This cover closes the outer side of a driven wheel's gearcase, which swings as a suspension arm, and supports the shafts' outer ends. The datum is the axle, on the gearcase's inner face; x points rearward, z up, y outward. The gearcase's rim ends at y 12.5, within x -73.5 to 27 and z -20 to 19.5, with bosses for 2.2 mm screws at (-65, 11), (-36, -14.5), (-36, 15) and (22, 0). A 5 x 8 x 2.5 bearing on the axle spans y 12.3 to 14.8 and loads the cover with 29 N. Gear pins, 2 mm thick, end at y 14 at x -21 and -41. A 4 mm pivot pin passes at (-69, -16). A spring hooks on at (-53, 13), y 23.5, and pulls rearward with 40 N. Elsewhere a wall stands at y 16.8 at its foot, z -27, and leans in by 0.6 degrees, to y 16.5 beside the axle. Greased inside, dusty outside; 100,000 a year.

Bearing, pins and spring all load this plate, so it is moulded in PA6-GF30, stiff enough at 1.5 mm except under the spring's peg.

An 11 mm boss round the axle holds the bearing in an 8 mm seat. A lip 0.9 mm thick holds the bearing in and leaves 0.3 mm of end play, so the axle is never clamped. A hole through the lip would leave the bearing open to the dust, so the lip has a 6.8 mm recess instead, 0.3 mm deep, which keeps the inner ring from rubbing and is shut by a floor of 0.6 mm. The gear pins stand in 2.05 mm holes, which keep them from leaning under tooth load. The pivot's boss, bored 4.2 mm, ends about 0.25 mm short of the leaning wall.

The foot of the spring's peg is the most stressed spot. The hook pulls 9.5 mm above the plate: 40 x 9.5 = 380 N mm on a 5 mm peg, cored to about 2, makes 32 MPa. A 1.5 mm plate round its foot would bend at twice that: 6 x 380 / (2 x 3.14 x 2.5 x 1.5²) = 65 MPa. Moist PA6-GF30 bears only about 35 MPa for years, so the peg would lean over and could tear out. So the plate is 3 mm thick for 8 mm round the peg's axis, which makes 16 MPa at the foot, and 6 x 380 / (2 x 3.14 x 8 x 1.5²) = 20 MPa where the plate is 1.5 mm again. It is thickened on the inside, and cut off 0.3 mm short of the gearcase's wall. The peg's own 32 MPa leave little to spare, so its foot has a radius of 0.5 mm. The core keeps the root from sinking. All bosses and holes run square to the plate, so the mould opens without slides.

CAD program (CadQuery, mm):

```python
"""Left gear cover. Here x points rearward, y up and z outward from the gearcase's inner face; the axle stands at x 5, y 35."""

import math
import cadquery as cq

DRAFT = 0.6
CLEAR = {1.7: 1.9, 2.2: 2.5, 2.9: 3.2}
WHEEL_X = 5
WHEEL_R = 35
WHEEL_STAGES = [(0.5, 12, 48), (0.7, 12, 45), (0.7, 12, 48)]  # module, pinion, wheel
GEAR_X = [WHEEL_X - sum(m * (a + b) / 2 for m, a, b in WHEEL_STAGES[k:]) for k in range(4)]  # motor, two idler pins, axle
CASE_Y, CASE_DEPTH, CASE_WALL = 134, 14, 1.5
STUB_BEARING_Z = 12.3
AXLE_PLAY = 0.3
STUB_BOSS_TOP = 16
STUB_FLOOR = 0.6  # shuts the bearing's seat against dust
GEARCASE = [(-68.5, 15, 4), (14, 15, 12), (32, 30, 6), (32, 40, 6), (14, 54.5, 12), (-68.5, 54.5, 10)]
CASE_SCREWS = [(-60, 46), (-31, 20.5), (-31, 50), (27, 35)]
PIVOT = (-64, 19)
PIVOT_D = 4
SPRING_PEG = (-48, 48)
PEG_PAD, PEG_FOOT = 16, 0.5  # width of the thicker plate round the peg, and radius at the peg's foot
SPRING_Y = 157.5
WHEEL_WELL = (-70.5, 43, 114.3, 150.8)
BEARINGS = {"Base": (30, 37, 4), "Joint": (6, 10, 3), "Worm": (4, 13, 5), "Screw": (6, 13, 3.5), "Wrist": (10, 15, 3), "Roller": (10, 15, 4), "Axle": (10, 15, 4), "Stub": (5, 8, 2.5)}


def lean(height, draft=DRAFT):
    return abs(height) * math.tan(math.radians(draft))


def make_left_gear_cover():
    rim, axle = CASE_DEPTH - CASE_WALL, (WHEEL_X, WHEEL_R)
    _, seat, width = BEARINGS["Stub"]

    cover = cq.Workplane("XY", origin=(0, 0, rim)).polyline([(x, y) for x, y, _ in GEARCASE]).close().extrude(CASE_WALL)
    for x, y, r in GEARCASE:
        cover = cover.edges("|Z").edges(cq.selectors.NearestToPointSelector((x, y, rim + CASE_WALL / 2))).fillet(r)

    peg_top = SPRING_Y - CASE_Y + 3.5
    narrowing = lean(peg_top - CASE_DEPTH)
    peg = (
        cq.Workplane("XZ", origin=(*SPRING_PEG, 0))
        .polyline([(1.1 - narrowing, CASE_DEPTH), (2.5, CASE_DEPTH), (2.5 - narrowing, peg_top), (1.1, peg_top)])
        .close()
        .revolve(360, (0, 0, 0), (0, 1, 0))
    )
    cover = cover.union(peg)
    cover = cover.edges("%CIRCLE").filter(lambda e: abs(e.radius() - 2.5) < 0.01).fillet(PEG_FOOT)

    # Under the peg the plate is twice as thick, but stays clear of the gearcase's wall
    wall_y = GEARCASE[4][1] - CASE_WALL - 0.3
    pad = cq.Workplane("XY", origin=(*SPRING_PEG, rim - CASE_WALL)).circle(PEG_PAD / 2).extrude(CASE_WALL)
    wall = cq.Workplane("XY", origin=(SPRING_PEG[0], wall_y, rim)).box(PEG_PAD, PEG_PAD, PEG_PAD, centered=(True, False, True))
    cover = cover.union(pad.cut(wall))

    return (
        cover
        .pushPoints([PIVOT]).circle(7.2 / 2).extrude(WHEEL_WELL[3] - 0.4 - CASE_Y - rim)
        .pushPoints([axle]).circle(seat / 2 + CASE_WALL).extrude(STUB_BOSS_TOP - rim)
        .pushPoints([PIVOT]).circle((PIVOT_D + 0.2) / 2).cutBlind(20 - rim)
        .pushPoints([axle]).circle(seat / 2).cutBlind(STUB_BEARING_Z + width + AXLE_PLAY - rim)
        .pushPoints([axle]).circle((seat - 1.2) / 2).cutBlind(STUB_BOSS_TOP - STUB_FLOOR - rim)
        .pushPoints([(x, WHEEL_R) for x in GEAR_X[1:3]]).circle(2.05 / 2).cutBlind(CASE_WALL)
        .pushPoints(CASE_SCREWS).circle(CLEAR[2.2] / 2).cutBlind(CASE_WALL)
    )


result = make_left_gear_cover()
```
